- Carries one levelling foot of a lifting table, outboard of the base's long rail.
- Datum: the rail's vertical outer face, and the foot's centre, which is 67 mm out from it.
- The rail ends only 1 mm beyond the foot's centre, measured along the rail.
- The foot has an M10 stem, with nuts 16 mm across flats above and below.
- A 4 mm upright rib on the rail supports the piece from below, out to 48 mm from the face.
- Load: table and dog, 235 kg, rocking on two feet: 1,150 N up on the stem.
- Shins and mops meet it.
- Four per table, both hands: 6,000 a year.

If the ear stood straight out, almost half its width would hang past the end of the rail. So it slants 20 degrees, which brings its root 24 mm inward, and the whole 38 mm weld edge lands on the rail.

It is 8 mm S355 plate, laser cut, 36 mm wide. The plate is flat and the M10 thread goes right through, so turning it over makes the other hand and one part serves all four corners. Eight millimetres gives the stem five threads. Beyond the rib the foot's lever is about 20 mm: 1,150 x 20 / 384 mm³ = 60 MPa.

The nose runs 17 mm past the stem with 10 mm corner radii, and tumbling takes off the sharp edges. Drilling and tapping are done in a jig. The ear is welded on and then powder coated, with the thread plugged so that the stem still screws in.

The model, in CadQuery:

```python
"""Ear."""

import cadquery as cq

PLATE = 8
BASE_W = 400
FOOT_Y = 267
EAR_W = 36
EAR_NOSE = 17
EAR_SPLAY = 20

blank = (
    cq.Workplane("XY")
    .transformed(rotate=(0, 0, -EAR_SPLAY))
    .center(0, EAR_NOSE - FOOT_Y / 2)
    .rect(EAR_W, FOOT_Y)
    .extrude(PLATE)
    .edges("|Z")
    .fillet(10)
)
beyond = (
    cq.Workplane("XY")
    .center(0, BASE_W / 2 - FOOT_Y - FOOT_Y / 2)
    .rect(2 * FOOT_Y, FOOT_Y)
    .extrude(PLATE)
)

result = (
    blank.cut(beyond)
    .faces(">Z")
    .workplane(origin=(0, 0, PLATE))
    .hole(10)
)
```
